Top of a servo motor's terminal box, carrying two cable connectors. Datum: box centre and the lid's rim plane, upward positive.

- Base: 52 x 70 mm outside, M3 threads at (±21.7, ±31). Its rim stays 1.55 mm below the lid's, with a 2 mm nitrile gasket between; metal must meet metal at the screws, for the earth.
- Connectors: centred at (14, -14.5) and (-14, 14.5), each with a 24 mm square foot 3 mm thick, four M2 x 6 screws on a 19.2 mm square, and leads through a 13 mm hole.
- Under each foot, a gasket 21 mm across and 2 mm thick, to be squeezed to 1.55 mm.
- Inside: a plug that rises 3 mm above the rim plane, and folded spare leads.
- Height: 20 mm at most.
- Connectors are swivelled by hand and cables tug at them.
- Coolant splash; 5,000 yearly.

The lid has to be stiff under the connectors, tight, and conductive. A die casting in A380 gives all three, with only rims, pads, roof, gasket recesses and holes machined.

- The roof is 3.6 mm thick at a height of 10.4 mm. The 6.8 mm of room beneath holds the plug and the spare leads.
- The connectors stand on the roof, which is milled flat as a whole. A die casting needs a radius of at least 0.5 mm in its inside corners, and a land round each connector would leave a ledge of under 0.1 mm along its outer side, too narrow for one. A recess 21.3 mm across and 1.55 mm deep sets the gasket's squeeze, and the foot then rests on metal.
- The M2 holes lie outside that gasket, so they are blind, with threads 3.8 mm deep. The outer four run into the side walls. The inner four have bosses that hang 2.4 mm under the roof.
- The sides rise straight from the rim, 4.5 mm thick there. Sides set back over a flange would have to step out under the connectors, to within 0.1 mm of the flange's edge, again with no room for the radius. Straight sides and flat roof together cost about 10 g.
- Only the corners are scalloped, to a 4 mm radius round the lid screws, whose heads sit on a floor 2.5 mm thick. A 0.5 mm radius joins floor and wall, and stays 0.7 mm clear of the heads.
- Below each head a 5.4 mm pad reaches down 1.55 mm to the base and carries the earth.
- The leads bend over the lower edge of the 13 mm lead holes and twist as a connector is swivelled. A sharp edge can cut their insulation, so this one has a 0.3 mm chamfer, brushed smooth.

CAD program (CadQuery, mm):

```python
"""Box lid."""

import cadquery as cq

DRAFT = 1.5
CORE_DRAFT = 3
STOCK = 0.5  # for milling, on the roof, pads and recess floors
GATE_STOCK = 0.6  # for milling, on the rim
CAST_R = 0.5  # least inside radius of a die casting
GASKET_GAP = 1.55
STOP_D = 5.4  # the pad round a screw
M3_CLEAR = 3.4
BOX_W = 52
BOX_R = 4
BOX_L = 70
BOX_RIM = 4.5
LID_SCREW_X, LID_SCREW_ALONG, SCALLOP = 21.7, 31, 4
LID_FLANGE, LID_H = 2.5, 10.4  # under the screw heads, and over all
LID_TOP, LID_BOSS_D, LID_BOSS_DEPTH = 3.6, 5, 6
SOCKET_X, SOCKET_ALONG = 14, 14.5
SOCKET_SCREWS = 19.2
SOCKET_RECESS_D = 21.3
SOCKET_BORE = 13
LEAD_EDGE = 0.3  # chamfer where the leads bend, brushed smooth


def corners(x, y):
    return [(x, y), (-x, y), (-x, -y), (x, -y)]


LID_SCREWS = corners(LID_SCREW_X, LID_SCREW_ALONG)
SOCKETS = [(SOCKET_X, -SOCKET_ALONG), (-SOCKET_X, SOCKET_ALONG)]
SOCKET_HOLES = [(x + u, y + v) for x, y in SOCKETS for u, v in corners(SOCKET_SCREWS / 2, SOCKET_SCREWS / 2)]


def rounded_plate(width, length, radius, z=0, at=(0, 0)):
    plate = cq.Sketch().rect(width, length).vertices().fillet(radius).reset()
    return cq.Workplane("XY", origin=(at[0], at[1], z)).placeSketch(plate)


def discs(places, d, z=0):
    return cq.Workplane("XY", origin=(0, 0, z)).pushPoints(places).circle(d / 2)


def room_outline(z, inset, scallop):
    """The lid's room, clear of the four corner screws."""
    outline = (
        cq.Sketch()
        .rect(BOX_W - 2 * inset, BOX_L - 2 * inset)
        .push(corners(LID_SCREW_X + 10 - scallop, LID_SCREW_ALONG + 10 - scallop))
        .face(cq.Sketch().rect(20, 20).vertices().fillet(scallop).reset(), mode="s")
        .reset()
        .vertices()
        .fillet(1.5)
        .reset()
    )
    return cq.Workplane("XY", origin=(0, 0, z)).placeSketch(outline)


def screw_corner(place):
    """What the casting leaves out over a lid screw; its rounded lower edge gives the inside radius."""
    return (
        rounded_plate(20.4, 20.4, SCALLOP + 0.2, LID_H + 1, place)
        .extrude(LID_FLANGE - LID_H - 1, taper=DRAFT)
        .faces("<Z")
        .edges()
        .fillet(CAST_R)
    )


SOCKET_THREAD_DEPTH = 3.8  # blind, because these screws stand outside the gasket


def lid_casting():
    parting, ceiling = -GATE_STOCK, LID_H - LID_TOP
    inner = [p for p in SOCKET_HOLES if abs(p[0]) < SOCKET_X]
    casting = (
        rounded_plate(BOX_W + 0.2, BOX_L + 0.2, BOX_R, parting)
        .extrude(LID_H + STOCK - parting, taper=DRAFT)
        .faces(">Z")
        .edges()
        .fillet(1)
    )
    for place in corners(LID_SCREW_X + 10 - SCALLOP, LID_SCREW_ALONG + 10 - SCALLOP):
        casting = casting.cut(screw_corner(place))
    recesses = discs(SOCKETS, SOCKET_RECESS_D - 0.6, LID_H + STOCK).extrude(-GASKET_GAP, taper=3 * CORE_DRAFT)
    pads = discs(LID_SCREWS, STOP_D + 2 * STOCK, parting).extrude(-GASKET_GAP - STOCK - parting, taper=CORE_DRAFT)
    room = (
        room_outline(parting, BOX_RIM, SCALLOP + 2)
        .extrude(ceiling - parting, taper=CORE_DRAFT)
        .faces(">Z")
        .edges()
        .fillet(0.5)
    )
    bosses = discs(inner, LID_BOSS_D + 0.6, ceiling).extrude(LID_TOP - LID_BOSS_DEPTH, taper=3 * CORE_DRAFT)
    return (
        casting.cut(recesses)
        .union(pads)
        .cut(room)
        .union(bosses)
        .edges(cq.selectors.BoxSelector((-8, -28, ceiling - 0.01), (8, 28, ceiling + 0.01)))
        .fillet(CAST_R)
    )


lid = (
    lid_casting()
    .intersect(cq.Workplane("XY").box(BOX_W + 2, BOX_L + 2, LID_H, centered=(True, True, False)))
    .union(discs(LID_SCREWS, STOP_D).extrude(-GASKET_GAP))
    .cut(discs(SOCKETS, SOCKET_RECESS_D, LID_H).extrude(-GASKET_GAP))
    .copyWorkplane(cq.Workplane("XY", origin=(0, 0, LID_H)))
    .pushPoints(SOCKETS)
    .hole(SOCKET_BORE)
    .pushPoints(LID_SCREWS)
    .hole(M3_CLEAR)
    .pushPoints(SOCKET_HOLES)
    .hole(2, SOCKET_THREAD_DEPTH)
    .pushPoints(SOCKET_HOLES)
    .hole(1.6, SOCKET_THREAD_DEPTH + 0.6)
)
for x, y in SOCKETS:  # the chamfer on the lead holes' lower edges
    lid = lid.cut(
        cq.Workplane(
            obj=cq.Solid.makeCone(
                SOCKET_BORE / 2 + LEAD_EDGE + 0.1,
                SOCKET_BORE / 2 - 0.1,
                LEAD_EDGE + 0.2,
                cq.Vector(x, y, LID_H - LID_TOP - 0.1),
            )
        )
    )

result = lid
```
